Design the sheet that holds an inverter cabinet's controls; 1,000 a year. Places are x/z from the cabinet's middle and underside.

It mounts on the front panel's outer face by M4 screws at ±85/179 and ±85/348, over a window x ±81, z 164.5 to 362. Stay within x ±99, z 151 to 374. The cover's edge stands 11 mm before that face, and no control, up to 17 mm tall on a 0.5 mm overlay, may pass it.

Openings:
- 6.8: -66/341.5, -66/331.1, -66/320.7, 34.5/301, 44.9/301, and z 281 at x 34.5, 44.9, 55.3, 65.7
- 6.2: 62.5/235, 36.5/235
- 8.2: -53/235.5, -13/235.5
- 12.2: 37/258, 64/258
- 21.6 x 17.6: -35.5/328.5
- 21 x 23: 3/333, 31.5/333, 60/333
- 76 x 39.5: -30.5/280.5
- 26 x 28: 51/194

Board standoffs (hole 4.2): -53/346, -53/309, 15/311, 68/312, 20/277. Add an earth stud.

Controls 17 mm tall don't fit in the 11 mm before the panel, so their sheet must be sunk. I put its front face 10 mm behind the panel's outer face. With the 0.5 mm overlay that leaves 20.5 mm to the cover's edge, and the tallest knob stays 3.5 mm inside.

A folded box would have four open corners in plain view, or welds to dress. At 1,000 a year a draw tool is worth having, so this is a pan drawn from 1 mm DC01, then trimmed, pierced and powder coated. Inside it measures 157 x 192 mm. On the front face the corners have a radius of 4 mm, the floor's edge 2 and the lip 2.5. That leaves 1.5 mm inside the lip, where the sheet flows over the die, and so tight an edge could tear it at the corners. So the lip is first drawn over a radius of 4 mm, and a second stroke sets it to size before trimming.

The rim is 11 mm wide all round, 179 x 214 mm overall. It covers the window's edge and takes the four M4 screws. All openings are pierced after drawing, which keeps them true. The standoffs and a 5 mm earth stud are pressed into the floor, under the overlay.

CAD program (CadQuery, mm):

```python
"""Control tray. A drawn pan. Its floor's front face lies at z = 0; x and y are the cabinet's x and z."""

import cadquery as cq

CLEAR = {3: 3.4, 4: 4.5, 5: 5.5, 6: 6.6, 8: 9}
NECK_HOLE = {6: 6.2, 8: 8.2, 12: 12.2, 16: 16.2, 20: 20.3, 25: 25.3, 27: 27.3}  # for the threaded necks of switches and sockets
STANDOFF_D = 4.2
EARTH_STUD_D = 5
TRAY_W, TRAY_H, TRAY_Z, TRAY_T, TRAY_DEPTH, TRAY_RIM = 157, 192, 263.5, 1, 11, 11
TRAY_R, TRAY_FLOOR_R, TRAY_LIP_R = 4, 2, 2.5  # the pan's finished radii, on its front face
TRAY_SCREWS = [(x, TRAY_Z + z) for z in (-84.5, 84.5) for x in (-85, 85)]
LAMP_PITCH = 10.4
LAMP_HOLE = 6.8
STAGE_LAMPS = [(-66, 341.5 - k * LAMP_PITCH) for k in range(3)]
STATUS_LAMPS = [(34.5 + k * LAMP_PITCH, 301) for k in range(2)]
FAULT_LAMPS = [(34.5 + k * LAMP_PITCH, 281) for k in range(4)]
RED_LAMPS, GREEN_LAMPS = STAGE_LAMPS[:2] + STATUS_LAMPS[:1] + FAULT_LAMPS, [STAGE_LAMPS[2], STATUS_LAMPS[1]]
DISPLAY_AT = (-35.5, 328.5)
DISPLAY_CUT = (21.6, 17.6)
SETTERS = [(3 + k * 28.5, 333) for k in range(3)]
SETTER_CUT = (21, 23)
METER_AT = (-30.5, 280.5)
METER_CUT = (76, 39.5)
KNOBS = [(-53, 235.5), (-13, 235.5)]
SQUARE_BUTTONS = [(37, 258), (64, 258)]
STAGE_BUTTON_AT = (36.5, 235)
TOGGLE_AT = (62.5, 235)
ROCKER_AT = (51, 194)
ROCKER_CUT = (26, 28)
TIMER_POSTS, TRAY_EARTH_AT = [(-53, 346), (-53, 309), (15, 311), (68, 312), (20, 277)], (-35, 190)


def rod(d, z0, z1, at=((0, 0),)):
    """Round bosses, or holes, from z0 to z1 at each place."""
    return cq.Workplane(origin=(0, 0, z0)).pushPoints(at).circle(d / 2).extrude(z1 - z0)


def block(w, h, z0, z1, at=((0, 0),)):
    """Square bosses, or pockets, from z0 to z1 at each place."""
    return cq.Workplane(origin=(0, 0, z0)).pushPoints(at).rect(w, h).extrude(z1 - z0)


def pad(w, h, r, z0, z1, at=((0, 0),)):
    """Pads with round corners."""
    return block(w, h, z0, z1, at).edges("|Z").fillet(r)


PANEL_HOLES = {LAMP_HOLE: RED_LAMPS + GREEN_LAMPS, NECK_HOLE[6]: [TOGGLE_AT, STAGE_BUTTON_AT], NECK_HOLE[8]: KNOBS, NECK_HOLE[12]: SQUARE_BUTTONS}
PANEL_WINDOWS = {DISPLAY_CUT: [DISPLAY_AT], SETTER_CUT: SETTERS, METER_CUT: [METER_AT], ROCKER_CUT: [ROCKER_AT]}
TRAY_HOLES = {STANDOFF_D: TIMER_POSTS, EARTH_STUD_D: [TRAY_EARTH_AT]}  # under the overlay


def panel_cutouts(body, z0, z1, ease=0):
    """The openings for the controls. The ease is 0 for this sheet; the overlay's openings are wider, to pass the controls' barbs."""
    for d, spots in PANEL_HOLES.items():
        body = body.cut(rod(d + ease, z0, z1, spots))
    for (w, h), spots in PANEL_WINDOWS.items():
        body = body.cut(block(w + ease, h + 1.5 * ease, z0, z1, spots))
    return body


def tray_form(out):
    """All that lies before the tray's front face (out 0), or before its back face (out one thickness)."""
    middle, rim = [(0, TRAY_Z)], TRAY_DEPTH - out
    form = (
        pad(TRAY_W + 2 * out, TRAY_H + 2 * out, TRAY_R + out, -out, rim, middle)
        .union(block(TRAY_W + 8 * TRAY_RIM, TRAY_H + 8 * TRAY_RIM, rim, 3 * TRAY_DEPTH, middle))
        .faces("<Z").edges().fillet(TRAY_FLOOR_R + out)
    )
    rim_face = form.faces("|Z").faces(">Z[1]").val()
    return form.newObject(rim_face.innerWires()[0].Edges()).fillet(TRAY_LIP_R - out)


t, back, face = TRAY_T, tray_form(TRAY_T), tray_form(0)
tray = (
    pad(TRAY_W + 2 * TRAY_RIM, TRAY_H + 2 * TRAY_RIM, TRAY_R, -t, TRAY_DEPTH, [(0, TRAY_Z)])
    .intersect(back)
    .cut(face)
)
tray = panel_cutouts(tray, -t, 0)
for d, spots in TRAY_HOLES.items():
    tray = tray.cut(rod(d, -t, 0, spots))
tray = tray.cut(rod(CLEAR[4], TRAY_DEPTH - t, TRAY_DEPTH, TRAY_SCREWS))

result = tray
```
